The base of a hydraulic ironworker is a box that stands on feet at its two ends only. This part closes the lower rear side, most of which is also the oil tank's. In mm: x from the middle, y to the rear, z from the floor.
- Joins, oil-tight: the end plates (inner faces x ±910, rear edges y 400), the floor plate's rear edge (y 390, z 25 to 31), the bulkhead at the tank's left end (x -388 to -382, rear edge y 390) and the rear wall (rear face y 390, lower edge z 190).
- A cover panel on that wall begins at z 218.
- A level gauge, 35 x 108, sits flat on the outside, on two M10 hollow bolts at x 600, z 108 and 184.
- Carries half the machine's 2,713 kg, spread along the span.
- Indoors; hands run along the outside.
- 300 a year.

This tank side also has to bridge 1,820 mm between the end plates. I use one flat S235 plate, 8 mm thick, laser cut and welded in.

It stands from z 25 to 210, so its top laps 20 mm over the wall. A fillet weld along that step seals the joint from outside, and 8 mm remain to the cover panel.

As a simple beam it sees 13.3 kN x 1,820 / 8 = 3.0 kN m. On 8 x 185² / 6 = 45,600 mm³ that is 66 N/mm², before the wall above helps.

The gauge needs a flat seat from z 92 to 200, which lies wholly on this plate. Its bolts screw into two M10 threads cut in the plate, with about five turns each, enough for a sight glass. The long outer edges are chamfered 0.5 mm for the hands that run along them.

CAD program (OpenSCAD, mm):

```openscad
// Rear sill. x and z are the brief's; y = 0 is the sill's front face, at the brief's y 390.

$fn = 96;

SIDES = [-1, 1];  // below and above the gauge's middle
EDGE_BREAK = 0.5;  // chamfer on the cut edges that a hand runs along
BASE_X = 930;
FOOT_T = 25;
END_T = 20;
INNER_X = BASE_X - END_T;
SILL_T = 8;
SILL_TOP = 210;
LEVEL_GAUGE = [600, 146];
LEVEL_BOLTS = 76;
eps = 0.01;

// Section across the sill: y to the rear, z up, with the rear edges broken.
module sill_profile() {
    polygon([
        [0, FOOT_T],
        [SILL_T - EDGE_BREAK, FOOT_T],
        [SILL_T, FOOT_T + EDGE_BREAK],
        [SILL_T, SILL_TOP - EDGE_BREAK],
        [SILL_T - EDGE_BREAK, SILL_TOP],
        [0, SILL_TOP]
    ]);
}

// A hole to the rear through the sill's thickness.
module drill(x, z, diameter) {
    translate([x, -eps, z])
        rotate([-90, 0, 0])
            cylinder(d = diameter, h = SILL_T + 2 * eps);
}

module sill() {
    difference() {
        translate([-INNER_X, 0, 0])
            rotate([90, 0, 90])
                linear_extrude(height = 2 * INNER_X)
                    sill_profile();

        for (s = SIDES)
            drill(LEVEL_GAUGE[0], LEVEL_GAUGE[1] + s * LEVEL_BOLTS / 2, 10);
    }
}

sill();
```
